- Chamber housing of a dry vane pump: 9.7 m³/h swept, 850 mbar vacuum. 10,000 a year.
- Datum: shaft axis and rear wall; x right, y up, seen from the front.
- Rear wall: iron, 100 mm disc plus a lobe of 11.5 mm radius at (−31.5, 31). M5 threads at (0, 36) and (±29.3, −32.5); 5 mm dowels at (±42.7, −9.6).
- Iron cover at 35 mm: four M5 screws on a 90 mm circle, at top, bottom and sides. No gaskets.
- Rotor: iron, 56.92 × 34.9 mm, anticlockwise, five vanes reaching a 66 mm bore. Top gap 0.04 mm.
- Top connections, G3/8, y = 65.5, 22 mm forward: inlet x = −39.5, regulator −16, blow-off valve 16, piped outlet 39.5.
- Filter: 25 × 22.5 mm, 12 mm bore, 1.5 mm felt on each end; removed forward.
- Runs at about 105 °C in a 40 °C room.

Running gaps of 0.04 mm call for a body that grows like the iron parts round it, so it is sand cast iron, with the bore honed and the ends ground. The bore lies 4.5 mm below the shaft: 33 − 4.5 − 28.46 = 0.04 mm at the top. The 35 mm length gives the rotor 0.1 mm of end gap in all.

Two pockets open toward the cover, behind a 5.5 mm wall round the bore. The left one holds the filter between three ribs. Its seat leaves 25 mm of length, so the cover squeezes both felts.

Filtered air passes a 12 mm hole and a 7 mm deep channel in the rear face to the growing cells. A channel in the front face leads the exhaust to the right pocket. Between them about 160° of bore stays closed round the bottom. Vanes stand 72° apart, so two always seal it.

Cooling ribs surround the lower half. The lower screws and the dowels line up with ribs, where there is most metal.

The part in FreeCAD (millimetres):

```python
"""Body."""

import math
import FreeCAD as App
import Part
from FreeCAD import Vector

JOINT_Y = 20
PORT_Y = 33
WALL_Y = 55
PITCH = {3: 0.5, 4: 0.7, 5: 0.8, 6: 1}  # ISO 261 coarse threads
M5_CLEAR = 5.5
M5_HEAD = 9
BODY_THREAD = 12
G38 = 16.662
SPOT_D = 23
BORE_D = 66
ECCENTRIC = 4.5
BODY_L = WALL_Y - JOINT_Y
HEAD_R, HEAD_CENTRE, SHOULDER_X, SHOULDER_H, ARCH_H = 58.5, -2.5, 55.5, 57.5, 62
TOP_W, TOP_H, TOP_L, SEAT_H = 103, 68, 27, 65.5
OUTER_X, VALVE_X, PORT_DEPTH = 39.5, 16, 16
NOTCHES, NOTCH_STEP, NOTCH_R, NOTCH_L, RIB_T, RIB_ROUND = 9, 18.5, 46, 23, 5, 1.4
POCKET_X, POCKET_H, POCKET_FLOOR, CYLINDER_R = (7, 51), (8, 54), 12, 38.5
FILTER_D = 25
FILTER_BORE = 12
FILTER_PLAY = 0.3
FILTER_SEAT = 10
FILTER_R = 53.5
FILTER_ANGLE = 131.5
GUIDE_T, GUIDE_TOP = 4.5, 26  # three ribs hold the filter square
CHANNEL_W, CHANNEL_DEPTH, CHANNEL_R, PASSAGE_FLOOR = 14, 7, 47.5, 3
INLET_ARC, OUTLET_ARC = (31, 128, 80), (35.5, 32, 26)  # radius, start and sweep about the bore
BODY_SCREW_R, BODY_SCREW_SEAT = 40.5, 27
DOWEL_R = 43
DOWEL_SLIP = 5.01
COVER_SCREW_R = 45
Z_AXIS = Vector(0, 0, 1)


def on_circle(radius, angle, centre=(0, 0)):
    return centre[0] + radius * math.cos(math.radians(angle)), centre[1] + radius * math.sin(math.radians(angle))


def slope(angle):
    return math.tan(math.radians(angle))


BORE_AT = (0, -ECCENTRIC)
FILTER_AT, CHANNEL_END = (on_circle(r, FILTER_ANGLE, BORE_AT) for r in (FILTER_R, CHANNEL_R))
TOP_PORTS = [(x, PORT_Y - WALL_Y) for x in (-OUTER_X, -VALVE_X, VALVE_X, OUTER_X)]
COVER_SCREWS = [on_circle(COVER_SCREW_R, a) for a in range(0, 360, 90)]
BODY_SCREWS = [on_circle(BODY_SCREW_R, a, BORE_AT) for a in (90, 270 - 2.5 * NOTCH_STEP, 270 + 2.5 * NOTCH_STEP)]
DOWELS = [on_circle(DOWEL_R, 270 + side * NOTCHES / 2 * NOTCH_STEP, BORE_AT) for side in (-1, 1)]
PORT_FACE = App.Placement(Vector(0, SEAT_H, 0), App.Rotation(Vector(1, 0, 0), -90))


def outline(arcs, z, grow=0):
    """Closed wire of arcs (centre, radius, start, end) and the lines between them; hollow arcs have a negative radius."""
    points = [[Vector(*on_circle(r + grow, a, centre), z) for a in (start, (start + end) / 2, end)]
              for centre, r, start, end in arcs]
    edges = []
    for arc, following in zip(points, points[1:] + points[:1]):
        edges.append(Part.Arc(*arc).toShape())
        if arc[2].distanceToPoint(following[0]) > 1e-6:
            edges.append(Part.LineSegment(arc[2], following[0]).toShape())
    return Part.Wire(edges)


def drafted(arcs, z, height, taper):
    """Prism from z over a signed height, narrowing along the way if the taper is positive."""
    end = outline(arcs, z + height, -abs(height) * slope(taper))
    return Part.makeLoft([outline(arcs, z), end], True, True)


def rounded_rectangle(x0, x1, y0, y1, r):
    return [((x1 - r, y0 + r), r, -90, 0), ((x1 - r, y1 - r), r, 0, 90),
            ((x0 + r, y1 - r), r, 90, 180), ((x0 + r, y0 + r), r, 180, 270)]


def edges_at(shape, z):
    return [e for e in shape.Edges if abs(e.CenterOfMass.z - z) < 1e-3]


def new_edges(shape, *before):
    """The edges that run along no edge of the shapes before."""
    old = Part.Compound([e for s in before for e in s.Edges])
    found = []
    for e in shape.Edges:
        middle = Part.Vertex(e.valueAt((e.FirstParameter + e.LastParameter) / 2))
        if old.distToShape(middle)[0] > 1e-3:
            found.append(e)
    return found


def drill(shape, places, d, top, depth, face=App.Placement()):
    holes = [Part.makeCylinder(d / 2, depth, Vector(x, y, top - depth)) for x, y in places]
    return shape.cut([hole.transformed(face.toMatrix()) for hole in holes])


def tap(shape, places, d, top, depth):
    """Blind tapped holes, drilled two pitches deeper than the thread."""
    shape = drill(shape, places, d, top, depth)
    return drill(shape, places, d - PITCH[d], top, depth + 2 * PITCH[d])


def head_outline():
    r = 5
    run, rise = HEAD_R - SHOULDER_X, SHOULDER_H - HEAD_CENTRE
    side_r = (run ** 2 + rise ** 2) / (2 * run)
    side_x = HEAD_R - side_r
    arch_rise = ARCH_H - SHOULDER_H
    arch_r = (SHOULDER_X ** 2 + arch_rise ** 2) / (2 * arch_rise)
    arch_y = ARCH_H - arch_r
    # the shoulder's round touches the side arc and the arch from inside
    a, b = side_r - r, arch_r - r
    c = math.hypot(side_x, arch_y - HEAD_CENTRE)
    side_end = math.degrees(math.atan2(arch_y - HEAD_CENTRE, -side_x)
                            + math.acos((a ** 2 + c ** 2 - b ** 2) / (2 * a * c)))
    x, y = on_circle(a, side_end, (side_x, HEAD_CENTRE))
    arch_start = math.degrees(math.atan2(y - arch_y, x))
    return [
        ((0, HEAD_CENTRE), HEAD_R, 180, 360),
        ((side_x, HEAD_CENTRE), side_r, 0, side_end),
        ((x, y), r, side_end, arch_start),
        ((0, arch_y), arch_r, arch_start, 180 - arch_start),
        ((-x, y), r, 180 - arch_start, 180 - side_end),
        ((-side_x, HEAD_CENTRE), side_r, 180 - side_end, 180),
    ]


def port_block(length, draft):
    """The flat-topped block that carries the top ports, rising from the joint face."""
    block = drafted(rounded_rectangle(-TOP_W / 2, TOP_W / 2, TOP_H - 24, TOP_H, 3.5), BODY_L, -length, draft)
    return block.makeFillet(2, edges_at(block, BODY_L - length))


def rib_gap():
    """The room between two cooling ribs, on the x axis and open to the rear."""
    r, lean = 3, NOTCH_STEP / 2
    (x0, y0), (x1, y1) = [(x, x * slope(lean) - RIB_T / 2 - r / math.cos(math.radians(lean)))
                          for x in (NOTCH_R + r, HEAD_R + 8 - r)]
    shape = [
        ((x1, -y1), r, -90 - lean, 0),
        ((x1, y1), r, 0, 90 + lean),
        ((x0, y0), r, 90 + lean, 180),
        ((x0, -y0), r, 180, 270 - lean),
    ]
    gap = drafted(shape, NOTCH_L, -NOTCH_L - 1, -1.5)
    return gap.makeFillet(2, edges_at(gap, NOTCH_L))


def filter_guides():
    """Ribs from the side wall, the cylinder and the roof between two ports, as cast."""
    tip, between = FILTER_D / 2 - 1.5, -(OUTER_X + VALVE_X) / 2
    tips = [(on_circle(tip, a, FILTER_AT), a) for a in (180, 180 + FILTER_ANGLE)] + [((between, FILTER_AT[1] + tip / 2), 90)]
    guide = drafted(rounded_rectangle(0, FILTER_D, -GUIDE_T / 2, GUIDE_T / 2, 1), GUIDE_TOP, FILTER_SEAT - GUIDE_TOP, -1.5)
    return [guide.transformed(App.Placement(Vector(*p, 0), App.Rotation(Z_AXIS, a)).toMatrix()) for p, a in tips]


def air_pockets():
    """Suction on the left, exhaust on the right."""
    r = 4
    x0, x1 = POCKET_X[0] + r, POCKET_X[1] - r
    y0, y1 = POCKET_H[0] + r, POCKET_H[1] - r
    reach = CYLINDER_R + r
    high = math.degrees(math.acos((x0 - BORE_AT[0]) / reach))
    low = math.degrees(math.asin((y0 - BORE_AT[1]) / reach))
    mouth = [
        ((x1, y0), r, -90, 0),
        ((x1, y1), r, 0, 90),
        ((x0, y1), r, 90, 180),
        (on_circle(reach, high, BORE_AT), r, 180, 180 + high),
        (BORE_AT, -CYLINDER_R, 180 + high, 180 + low),
        (on_circle(reach, low, BORE_AT), r, 180 + low, 270),
    ]
    exhaust = drafted(mouth, BODY_L, POCKET_FLOOR - BODY_L, 2)
    exhaust = exhaust.makeFillet(2, edges_at(exhaust, POCKET_FLOOR))
    suction = exhaust.mirror(Vector(0, 0, 0), Vector(1, 0, 0)).cut(filter_guides())
    return [suction, exhaust]


def body_outside():
    gap = rib_gap()
    head = drafted(head_outline(), BODY_L, -BODY_L, 1.3)
    head = head.makeFillet(1.5, edges_at(head, 0))
    block = port_block(TOP_L, 1.1)
    joined = head.fuse(block).removeSplitter()
    body = joined.makeFillet(1.5, new_edges(joined, head, block))
    first = 270 - (NOTCHES - 1) / 2 * NOTCH_STEP
    for radius, angles in (
        (0, [first + i * NOTCH_STEP for i in range(NOTCHES)]),
        (5, [first - NOTCH_STEP, first + NOTCHES * NOTCH_STEP]),  # shallower beside the cover screws
    ):
        gaps = [gap.transformed(App.Placement(Vector(*on_circle(radius, a, BORE_AT), 0), App.Rotation(Z_AXIS, a)).toMatrix())
                for a in angles]
        notched = body.cut(gaps)
        body = notched.makeFillet(RIB_ROUND, new_edges(notched, body, *gaps))
    return body


def slot_about_bore(radius, start, sweep):
    end, r = start + sweep, CHANNEL_W / 2
    return [
        (BORE_AT, radius + r, start, end),
        (on_circle(radius, end, BORE_AT), r, end, end + 180),
        (BORE_AT, r - radius, end + 180, start + 180),
        (on_circle(radius, start, BORE_AT), r, start + 180, start + 360),
    ]


body = body_outside().cut(air_pockets())
body = drill(body, [BORE_AT], BORE_D, BODY_L, BODY_L)
body = drill(body, [FILTER_AT], FILTER_D + FILTER_PLAY, BODY_L, BODY_L - FILTER_SEAT)
body = drill(body, [FILTER_AT], FILTER_BORE, BODY_L, BODY_L - PASSAGE_FLOOR)

# inlet: from inside the filter to the growing cells
branch = [
    (on_circle(BORE_D / 2, FILTER_ANGLE, BORE_AT), CHANNEL_W / 2, FILTER_ANGLE + 90, FILTER_ANGLE + 270),
    (CHANNEL_END, CHANNEL_W / 2, FILTER_ANGLE - 90, FILTER_ANGLE + 90),
]
inlet, branch = [Part.Face(outline(arcs, 0)).extrude(Vector(0, 0, CHANNEL_DEPTH))
                 for arcs in (slot_about_bore(*INLET_ARC), branch)]
body = body.cut(inlet.fuse(branch).removeSplitter())

# outlet: from the shrinking cells to the exhaust pocket
outlet = Part.Face(outline(slot_about_bore(*OUTLET_ARC), BODY_L)).extrude(Vector(0, 0, -CHANNEL_DEPTH))
body = body.cut(outlet)

body = drill(body, BODY_SCREWS, M5_HEAD, BODY_L, BODY_L - BODY_SCREW_SEAT)
body = drill(body, BODY_SCREWS, M5_CLEAR, BODY_L, BODY_L)
body = drill(body, DOWELS, DOWEL_SLIP, BODY_L, BODY_L)
body = tap(body, COVER_SCREWS, 5, BODY_L, BODY_THREAD)
body = drill(body, TOP_PORTS, SPOT_D, PORT_DEPTH, PORT_DEPTH, PORT_FACE)
body = drill(body, TOP_PORTS, G38, 0, PORT_DEPTH, PORT_FACE)

result = body
Part.show(result)
```
